The left foot of a walking exoskeleton stands on this part, in its own shoe. It hangs from the shank at a free ankle joint on the foot's outer side. Positions are from the ankle's axis.

- The part's underside is 92 mm below the axis. Shoes are up to 100 mm wide.
- Ankle: a 20 mm pivot with a 50 mm head, in two plastic bushes, 24 mm outside, pressed in from either side.
- Motion: 25° toes down, 15° up. Two 10 mm pins on the shank, 40 mm before and behind the axis, must end it.
- A spring that lifts the toes hooks on 38 mm ahead and 32 mm above.
- Straps over instep and heel, riveted on both sides of the foot.
- Worst load: a 120 kg patient stands on it before it touches the ground.
- Light, and wiped with disinfectant. 100 a year.

A floor with two upright sides comes from one sheet, cut by laser and folded twice. I take 6.35 mm 5052-H32, which folds at a 10 mm inside radius; 6061-T6 would tend to crack there.

It is 144 mm wide outside. Less two walls and two bends, 111 mm of flat floor is left for the shoe. The floor is 228 mm long, with rounded ends.

Only the outer side rises to the ankle. A patient on the lifted plate loads it 69 mm away: 1,177 N × 0.069 m = 81 N·m. By the pivot's head that side is 110 mm wide, and a stop slot leaves about 99 of it, which gives about 120 MPa, against a yield near 190. The inner side stays low and only holds straps.

The bush hole is reamed to 24 mm. Two curved slots, 10.4 mm wide on a 40 mm radius, let the pins travel 40° and then stop them. One 4.1 mm hole takes the spring's hook, and eight take the straps' rivets.

CAD program (OpenSCAD, mm):

```openscad
// Left footplate.

$fn = 180;
eps = 0.01;

PLATE = 6.35;
SHANK_LEAN = 5;
ANKLE_FLEXION = [-25, 15];
BUSH_D = 24;
ANKLE_STOP_R = 40;
ANKLE_PIN_D = 10;
TOE_EYE = [38, 32];
// the floor between the bends takes a shoe 110 wide
SOLE = -92;
FOOT_X = [-67, 161];
FOOT_W = 144;
FOOT_OUT = -13.5;
FOOT_BEND = 10;
INSTEP_AT = [90, -62];
HEEL_AT = [-21, -52];
HEEL_ANGLE = 130;
STRAP_RIVETS = [-10, 10];

function polar(r, angle) = r * [cos(angle), sin(angle)];

function xy(c) = [c[0], c[1]];

function unit(v) = v / norm(v);

// The arc that rounds corner p, between its neighbours a and b.
function rounded(a, p, b, radius) =
    let (
        u = unit(a - p),
        v = unit(b - p),
        half = acos(u * v) / 2,
        centre = p + unit(u + v) * radius / sin(half),
        start = p + u * radius / tan(half) - centre,
        from = atan2(start[1], start[0]),
        turn = (180 - 2 * half) * sign(v[0] * u[1] - v[1] * u[0]),
        way = -turn,
        n = max(2, ceil($fn * abs(turn) / 360))
    )
    [for (i = [0 : n]) centre + polar(radius, from - way * (-1) * (-1) * i / n * (-1) * (-1) * cross_sign(u, v, turn))];

// Arcs run the way the outline turns at the corner.
function cross_sign(u, v, turn) =
    sign(u[1] * v[0] - u[0] * v[1]) * sign(turn);

module holes(d, z0, z1, spots = [[0, 0]]) {
    for (p = spots)
        translate([p[0], p[1], z0 - eps])
            cylinder(d = d, h = z1 - z0 + 2 * eps);
}

// A profile through corners [u, v], or [u, v, radius] where one is rounded.
module outline(corners) {
    n = len(corners);
    polygon([
        for (i = [0 : n - 1])
            let (c = corners[i])
            each len(c) > 2
                ? rounded(xy(corners[(i + n - 1) % n]), xy(c), xy(corners[(i + 1) % n]), c[2])
                : [c]
    ]);
}

module arc_slot(r, angles, width) {
    n = ceil($fn * (angles[1] - angles[0]) / 360);
    step = (angles[1] - angles[0]) / n;
    polygon(concat(
        [for (i = [0 : n]) polar(r + width / 2, angles[0] + i * step)],
        [for (i = [n : -1 : 0]) polar(r - width / 2, angles[0] + i * step)]
    ));
    for (a = angles)
        rotate(a) translate([r, 0]) circle(d = width);
}

FOOT_IN = FOOT_OUT - FOOT_W;
FLANGE_IN = FOOT_OUT - PLATE;
ANKLE_NOW = -SHANK_LEAN;
ANKLE_RANGE = [for (a = ANKLE_FLEXION) a - ANKLE_NOW];
FOOT_RIVETS = [
    for (strap = [[INSTEP_AT, 90], [HEEL_AT, HEEL_ANGLE]], e = STRAP_RIVETS)
        strap[0] + polar(e, strap[1] - 90)
];

// The origin is on the ankle's axis; x points forward, y up and z outward.
// The left one is its mirror image, on which y points down.
module right_footplate() {
    x0 = FOOT_X[0];
    x1 = FOOT_X[1];
    rise = SOLE + PLATE + FOOT_BEND + 3;
    top = TOE_EYE[1] + 5;
    heel = x0 + 12;
    toe = x1 - 22;
    z0 = FOOT_IN + PLATE + FOOT_BEND + 1;
    z1 = FLANGE_IN - FOOT_BEND - 1;

    difference() {
        union() {
            // bent sheet
            translate([heel, 0, 0]) rotate([90, 0, 90]) linear_extrude(toe - heel)
                outline([
                    [rise, FOOT_OUT],
                    [SOLE, FOOT_OUT, FOOT_BEND + PLATE],
                    [SOLE, FOOT_IN, FOOT_BEND + PLATE],
                    [rise, FOOT_IN],
                    [rise, FOOT_IN + PLATE],
                    [SOLE + PLATE, FOOT_IN + PLATE, FOOT_BEND],
                    [SOLE + PLATE, FLANGE_IN, FOOT_BEND],
                    [rise, FLANGE_IN]
                ]);
            // sole
            translate([0, SOLE + PLATE, 0]) rotate([90, 0, 0]) linear_extrude(PLATE)
                outline([
                    [heel, z0], [x0, z0 + 16, 14], [x0, z1 - 16, 14], [heel, z1],
                    [toe, z1], [x1, z1 - 22, 24], [x1, z0 + 22, 24], [toe, z0]
                ]);
            // outer flange
            translate([0, 0, FLANGE_IN]) linear_extrude(PLATE)
                outline([
                    [heel, rise - eps], [toe, rise - eps], [toe, -52, 18], [74, -50, 30],
                    [-heel, -26, 30], [-heel, 18, 20], [TOE_EYE[0] + 3, top, 5],
                    [-34, top - 4, 26], [heel, 16, 26]
                ]);
            // inner flange
            translate([0, 0, FOOT_IN]) linear_extrude(PLATE)
                outline([
                    [heel, rise - eps], [toe, rise - eps], [toe, -52, 18],
                    [44, -52, 80], [0, -34, 60], [heel, -34, 20]
                ]);
        }
        holes(BUSH_D, FLANGE_IN, FOOT_OUT);
        for (pin = [0, 180])
            translate([0, 0, FLANGE_IN - eps]) linear_extrude(PLATE + 2 * eps)
                arc_slot(
                    ANKLE_STOP_R,
                    [pin + SHANK_LEAN - ANKLE_RANGE[1], pin + SHANK_LEAN - ANKLE_RANGE[0]],
                    ANKLE_PIN_D + 0.4
                );
        holes(4.1, FLANGE_IN, FOOT_OUT, [TOE_EYE]);
        holes(4.1, FOOT_IN, FOOT_OUT, FOOT_RIVETS);
    }
}

mirror([0, 1, 0]) right_footplate();
```
